- Base of a fixture that holds a strip of five inserts for a gripper.
- Datum: strip's centre line, z = 0 at the plate's underside. The strip is 22 mm wide and lies along y on the top face.
- Pedestals below at x = 17, y = ±112: 10 mm spigots, 4 mm long, tapped M6.
- Fence on top, x = -27 to -11, tapped M5 at x = -19, y = -90, 60 and 115.
- End stop on top: M4 screws from above at x = 1 and 31, y = 143. For loading from the rear it moves to y = -143.
- Clamp cylinder against the underside: M4 screws from below at (19, 0), (-1, ±26.5) and (-20, 0), reaching 9.5 mm above its top.
- The clamp's upright arm sweeps in to x = 73.
- Clamping: up to 282 N against the fence, 19.5 mm above the top face.
- 40 a year.

Everything in this fixture is set out from one plate, so I mill it from 6061-T6, 300 x 99 x 15 mm, in two set-ups.

The thickness comes from the screws. The cylinder's M4 screws reach 9.5 mm up and must not touch the strip. At the pedestals, a 6.5 mm counterbore above and a 4.5 mm spigot seat below leave 4 mm between them.

The left edge lies flush with the fence. The right edge ends at x = 72, 1 mm short of the clamp's arm at full stroke. The 300 mm length gives the end stop a full seat at either end, and both positions have threads, so the fixture can be loaded from front or rear.

The fence is screwed on from below, so its top stays smooth. Clamping tips it with 282 x 0.0195 = 5.5 N m. With the screws 8 mm from its outer edge, each of the three takes about 230 N.

The part in CadQuery (millimetres):

```python
"""Carrier plate."""

import cadquery as cq

THREAD = {4: (0.7, 3.3, 4.5, 8, 4.5), 5: (0.8, 4.2, 5.5, 10, 5.5), 6: (1, 5, 6.6, 11, 6.5), 8: (1.25, 6.8, 9, 15, 8.5), 10: (1.5, 8.5, 11, 18, 10.5)}
LEAD_IN = 0.5
FIXTURE_T = 15
TWIN_HOLES = [(0, 31), (-26.5, 51), (26.5, 51), (0, 70)]  # across, and back from its front face
FIXTURE_L = 300
PEDESTAL_Y = 112
PEDESTAL_SPIGOT = (10, 4)
STOP_Y = 143
CARRIER_PLATE_X = (-27, 72)
CARRIER_PEDESTAL_X = 17
CARRIER_STOP = (16, 60, 37)
FENCE_SCREWS = [(-19, y) for y in (-90, 60, 115)]
CLAMP_X = 50

BOTTOM = cq.Workplane("XY")
TOP = cq.Workplane("XY", origin=(0, 0, FIXTURE_T))

pedestals = [(CARRIER_PEDESTAL_X, y) for y in (-PEDESTAL_Y, PEDESTAL_Y)]
stop_x = [CARRIER_STOP[0] + side * CARRIER_STOP[1] / 4 for side in (-1, 1)]

plate = (
    cq.Workplane("XY")
    .box(CARRIER_PLATE_X[1] - CARRIER_PLATE_X[0], FIXTURE_L, FIXTURE_T, centered=(False, True, False))
    .translate((CARRIER_PLATE_X[0], 0, 0))
)

# Pedestal screws from above
plate = plate.copyWorkplane(TOP).pushPoints(pedestals).cboreHole(*THREAD[6][2:])

# H7 bores with a lead-in.
plate = (
    plate.copyWorkplane(BOTTOM)
    .pushPoints(pedestals)
    .circle(PEDESTAL_SPIGOT[0] / 2)
    .cutBlind(PEDESTAL_SPIGOT[1] + 0.5)
    .faces("<Z")
    .edges("%CIRCLE")
    .chamfer(LEAD_IN)
)

# Fence screws from below
clearance, head_d, head_depth = THREAD[5][2:]
plate = plate.copyWorkplane(TOP).pushPoints(FENCE_SCREWS).hole(clearance)
plate = plate.copyWorkplane(BOTTOM).pushPoints(FENCE_SCREWS).circle(head_d / 2).cutBlind(head_depth)

# Stop screws, with the stop's place for loading from the rear
plate = plate.copyWorkplane(TOP).pushPoints([(x, y) for x in stop_x for y in (STOP_Y, -STOP_Y)]).hole(4)

# Clamp screws
plate = plate.copyWorkplane(TOP).pushPoints([(CLAMP_X - back, y) for y, back in TWIN_HOLES]).hole(4)

result = plate
```
